On one side of a robot's head, this part is both the hinge journal and the link from the servo to the head. Datum: the outer face of the bearing's inner ring; outward is positive.

- Bearing: 8 mm bore, 3.5 mm wide, inboard of the datum. Its inner ring is 9.4 mm across; the outer ring must not be touched. The part slides in by hand.
- Servo: 25-tooth spline, 5.9 mm over the tips, from −6.7 to −2.9 mm. Its case ends at −6.7 mm. It must be free to float along the axis.
- Head arm: 2 mm sheet, inner face at +4.7 mm, with an 8.2 mm slot open on one side. Three 3.4 mm holes lie on a 15.5 mm circle, at 90°, 180° and 270° from the slot.

It passes 1.75 N m at stall and about 65 N sideways, and swings through 30°. Quantity: 60 a year.

The spline has to sit inside an 8 mm journal, so the walls are about 1 mm thin. I choose 7075-T6 and turn the part from bar.

At stall the journal's hollow section has 68 mm³ against torsion: 1750 / 68 = 26 MPa. The spline is broached 4 mm deep with 0.04 mm play, so the servo can float. It runs out into a 6 mm bore that goes right through and clears the broach.

The journal is 7.99 mm, to slide into the bearing. It ends at −6 mm, 0.7 mm short of the servo's case. A 9.2 mm collar, 0.7 mm high, bears on the inner ring only and keeps the flange off the outer one.

The flange is 22 mm across and 4 mm thick, with three M3 threads; the fourth place would fall in the arm's slot. An 8 mm spigot, 2 mm long, locates the arm and carries it while the screws go in.

The part in build123d (millimetres):

```python
"""Tilt pivot."""

import math
from build123d import *

UP = (Align.CENTER, Align.CENTER, Align.MIN)
SPLINE_D, SPLINE_ROOT, SPLINE_TEETH, SPLINE_PLAY = 5.9, 5.4, 25, 0.04
TILT_JOURNAL = 7.99
PIVOT_JOURNAL, PIVOT_COLLAR, PIVOT_COLLAR_T, PIVOT_D, PIVOT_T, PIVOT_PCD = 6, 9.2, 0.7, 22, 4, 15.5
PIVOT_SPIGOT = 8
PIVOT_SPLINE = 4
PIVOT_RELIEF = 6
PIVOT_ANGLES = (90, 180, 270)
BRACKET_T = 2


def polar(r, degrees):
    return r * math.cos(math.radians(degrees)), r * math.sin(math.radians(degrees))


def half_section(points):
    """The (r, z) outline of a round piece."""
    with BuildSketch(Plane.XZ) as section:
        Polygon(*points, align=None)
    return section.sketch


def spline_points(play=0.0):
    return [polar(((SPLINE_ROOT if k % 2 else SPLINE_D) + play) / 2, 180 * k / SPLINE_TEETH) for k in range(2 * SPLINE_TEETH)]


def pivot_profile(journal):
    """The outside as (r, z) from the end of a journal of that length; z = 0 is the shoulder."""
    c, r, face = 0.3, TILT_JOURNAL / 2, PIVOT_COLLAR_T + PIVOT_T
    return [(r - c, -journal), (r, c - journal), (r, 0), (PIVOT_COLLAR / 2, 0), (PIVOT_COLLAR / 2, PIVOT_COLLAR_T), (PIVOT_D / 2, PIVOT_COLLAR_T),
            (PIVOT_D / 2, face), (PIVOT_SPIGOT / 2, face), (PIVOT_SPIGOT / 2, face + BRACKET_T - c), (PIVOT_SPIGOT / 2 - c, face + BRACKET_T)]


def pivot_blank(journal):
    outside = pivot_profile(journal)
    with BuildPart() as pivot:
        revolve(half_section([(0, outside[0][1]), *outside, (0, outside[-1][1])]), Axis.Z)
        with Locations(*[polar(PIVOT_PCD / 2, a) for a in PIVOT_ANGLES]):
            Hole(3 / 2)  # M3
    return pivot.part


with BuildPart() as pivot:  # journal and servo horn in one
    add(pivot_blank(PIVOT_JOURNAL))
    with BuildSketch(Plane.XY.offset(-PIVOT_JOURNAL)):
        Polygon(*spline_points(SPLINE_PLAY), align=None)  # 25-tooth servo spline, which floats in it along the axis
    extrude(amount=PIVOT_SPLINE, mode=Mode.SUBTRACT)
    with Locations((0, 0, PIVOT_SPLINE - PIVOT_JOURNAL)):  # the broach runs out into this bore
        Cylinder(PIVOT_RELIEF / 2, PIVOT_D, align=UP, mode=Mode.SUBTRACT)

result = pivot.part
```
